Two belt-drive shafts of 14.98 mm diameter each need a distance piece that keeps a 6 mm gap between the inner ring of a 15 x 32 x 9 mm ball bearing and the next part on the shaft: a pulley on one, a freewheel on the other. An M6 screw in the shaft's end clamps the whole stack with up to 8 kN. The bearing's inner ring is about 20.4 mm across, and on the faster shaft its housing leaves a 27 mm hole round this piece. The faster shaft turns at 7,800 rpm. Each machine has both shafts, so 400 pieces are needed a year.

The piece may touch only what turns with the shaft, so its outside is 20 mm, just inside the bearing's inner ring. That leaves 3.5 mm all round in the housing's hole.

The bore is 15.1 mm. It needs no fit, because the clamped faces hold it, and 0.12 mm of play lets it drop onto the shaft.

What matters is the 6 mm length and two parallel faces, since an oblique one would bend the shaft when the screw is tightened. Both come from one set-up on a lathe, facing and parting off from bar. The ring's area is 135 mm², so 8 kN gives 59 MPa, which 6061 carries easily at a third of steel's mass.

CAD program (OpenSCAD, mm):

```openscad
// Short sleeve.

$fn = 96;

EASY = 0.1;  // play of a drilled sleeve
SHAFT_D = 15;
SHORT_SLEEVE = 6;

d = 20;
bore = SHAFT_D + EASY;
length = SHORT_SLEEVE;
eps = 0.01;

difference() {
    cylinder(d = d, h = length);
    translate([0, 0, -eps])
        cylinder(d = bore, h = length + 2 * eps);
}
```
